Please design the axle for a driven wheel of a 750 g robot vacuum. Measure from the middle of its gear case, positive toward the wheel.

The case carries it in two 3.2 mm plain bores, from 6.25 to 9 mm on each side; between them the room is 12.5 mm long. In there sits an acetal gear with an 11 mm hub and a 2.98 mm bore, which must take a fixed place along the axle and turn with it. Outside, an acetal wheel with a blind 2.98 mm bore starts at 9.5 and must stop at 20.

The wheel's middle is at 18 mm. When somebody leans on the cleaner one wheel can take 56 N. The motor's stall torque is 0.07 N m here. Floors may be damp from wiping. The yearly need is 200,000.

The bores ask for a 3 mm rod, and bending has to allow it. The load acts 9 mm outside the case, so the moment is 56 x 9 = 504 N mm. In a 3 mm rod that gives 190 MPa, which drawn steel wire holds. In 2 mm it would be about 640 MPa, and the axle would bend.

The gear needs a shoulder. I put a collar 4.6 mm across and 1 mm thick at 5 to 6 mm, and the gear is pressed up to it. Gear and collar together fill 12 of the 12.5 mm, so they also locate the axle endways.

At this number the piece is headed from wire: the collar is upset and the ends get 0.3 mm points, with almost no waste. Knurls under gear and wheel carry the torque, so the plastic hubs need only a light press. The axle runs from -9.5 to 20, and its outer end is the wheel's stop. Zinc plating keeps off rust from the damp floor.

The model, in FreeCAD:

```python
"""Axle. z = 0 is the middle of the gear case; its knurls under the final gear and the wheel are drawn smooth"""

import FreeCAD as App
import Part
from FreeCAD import Vector

HUB_END = 6
AXLE_D, AXLE_IN, AXLE_OUT, AXLE_POINT = 3, 9.5, 20, 0.3
COLLAR_D, COLLAR_T = 4.6, 1  # the axle's collar, up to which the final gear is pressed


def circles(shape):
    """The circular edges of a shape."""
    return [e for e in shape.Edges if isinstance(e.Curve, Part.Circle)]


axle = Part.makeCylinder(AXLE_D / 2, AXLE_IN + AXLE_OUT, Vector(0, 0, -AXLE_IN))
axle = axle.makeChamfer(AXLE_POINT, circles(axle))
collar = Part.makeCylinder(COLLAR_D / 2, COLLAR_T, Vector(0, 0, HUB_END - COLLAR_T))
collar = collar.makeFillet(AXLE_POINT, circles(collar))

result = axle.fuse(collar).removeSplitter()
Part.show(result)
```
